A robotic hand of about 0.26 kg has to stand upright on a laboratory bench. This piece carries it. Datum: the point of the hand's wrist face that lies midway between its two inserts in x and midway between palm and back in y, x toward the thumb, y toward the back of the hand.

- The wrist face is 37.2 × 22.4 mm, from x = -21.5 to x = 15.7. Its corners are 8 mm on the little finger's side and square on the thumb's. Beyond the square end the thumb's arm swings, with its lowest screw head 2.3 mm above the level of the face.
- It has a socket of 6.2 × 5.2 mm, 3.4 mm deep, centred at y = 5.5.
- It has two M3 threaded inserts, 6 mm long, at x = ±8, y = 3.
- The wrist face should sit 40 to 45 mm above the bench, to leave room for cables.
- The fingertips are 198 mm above the wrist face. A push of 0.5 N there must not tip the hand over.
- With the base held down, 20 N at the fingertips must not break it.
- Dry indoor use, 20 a year.

Tipping sets the base. With some 0.1 kg for the stand itself, 3.5 N of weight acts on the 49 mm radius of a 98 mm disc. It tips at 3.5 × 49 / 240 = 0.7 N, if the weight is central.

I print it in PETG, upright on the disc, which needs no support. A 20 mm concave flare leads from the 10 mm disc into a 44 mm neck. That is just wide enough for the wrist block, which measures 43.7 mm across its corners. The block ends at 41.6 mm. On the thumb's side it runs 5.8 mm past the wrist face, below the thumb's arm.

A 6 × 5 × 3 mm spigot fits the socket with 0.1 mm a side and stops the hand from being fitted backwards. M3x14 screws with captive washers come up through 7.5 mm bores and clamp 7.6 mm of plastic. With the 0.5 mm washer, 5.9 mm of thread enters the insert. The roof of each bore is stepped, first a slot and then a square, so that the printer can bridge it.

CAD program (FreeCAD, mm):

```python
"""Stand. z = 0 is the bench, 41.6 mm below the wrist face; x and y are the brief's."""

import math

import FreeCAD as App
import Part
from FreeCAD import Vector

CLEAR_D = 3.4
WASHER_D = 7
LEAD_IN = 0.4
PALM_T = 22.4
WRIST_W = 43
WRIST_R = 8
DISC_D, DISC_H, NECK_D, NECK_Z, FLARE_R, STAND_H = 98, 10, 44, 31, 20, 41.6
SPIGOT, SPIGOT_Y, FIX_X, FIX_Y, FIX_GRIP = (6, 5, 3), 5.5, 8, 3, 7.6  # how the hand is fixed
BRIDGE_STEP = 0.4  # two layers


def block(length, width, height, at):
    """A box standing on the point at, centred in x and y."""
    return Part.makeBox(length, width, height, at - Vector(length / 2, width / 2, 0))


def bore(at, way, d, depth, lead=LEAD_IN):
    """The cutter for a hole with a chamfered mouth."""
    hole = Part.makeCylinder(d / 2, depth, at, way)
    return hole.fuse(Part.makeCone(d / 2 + lead, d / 2, lead, at, way))


neck, seat = NECK_D / 2, WASHER_D + 0.5

outline = Part.makePolygon([
    Vector(neck, 0, DISC_H + FLARE_R),
    Vector(neck, 0, NECK_Z),
    Vector(0, 0, NECK_Z),
    Vector(0, 0, 0),
    Vector(DISC_D / 2 - LEAD_IN, 0, 0),
    Vector(DISC_D / 2, 0, LEAD_IN),
    Vector(DISC_D / 2, 0, DISC_H),
    Vector(neck + FLARE_R, 0, DISC_H),
])
reach = FLARE_R * (1 - math.sqrt(0.5))
flare = Part.Arc(
    Vector(neck + FLARE_R, 0, DISC_H),
    Vector(neck + reach, 0, DISC_H + reach),
    Vector(neck, 0, DISC_H + FLARE_R),
).toShape()
profile = Part.Face(Part.Wire(outline.Edges + [flare]))
stand = profile.revolve(Vector(0, 0, 0), Vector(0, 0, 1), 360)

wrist = block(WRIST_W, PALM_T, STAND_H - NECK_Z, Vector(0, 0, NECK_Z))
wrist = wrist.makeFillet(WRIST_R, [e for e in wrist.Edges if e.BoundBox.ZLength > 1])

spigot = block(*SPIGOT, Vector(0, SPIGOT_Y, STAND_H))
spigot = spigot.makeChamfer(0.6, [e for e in spigot.Edges if e.BoundBox.ZMin > STAND_H + SPIGOT[2] / 2])

stand = stand.fuse(wrist).fuse(spigot).removeSplitter()

for x in (-FIX_X, FIX_X):
    ledge_at = Vector(x, FIX_Y, STAND_H - FIX_GRIP)
    # A slot, then a square, let the printer bridge the washer's seat
    slot = block(CLEAR_D + 0.1, 2 * seat, BRIDGE_STEP, ledge_at)
    ledges = block(2 * seat, 2 * seat, BRIDGE_STEP, ledge_at).cut(slot)
    washer_bore = bore(Vector(x, FIX_Y, 0), Vector(0, 0, 1), seat, STAND_H - FIX_GRIP + BRIDGE_STEP)
    stand = stand.cut(washer_bore.cut(ledges))
    stand = stand.cut(block(CLEAR_D + 0.1, CLEAR_D + 0.1, 2 * BRIDGE_STEP, ledge_at))
    stand = stand.cut(bore(Vector(x, FIX_Y, STAND_H), Vector(0, 0, -1), CLEAR_D, FIX_GRIP))

result = stand.removeSplitter()
Part.show(result)
```
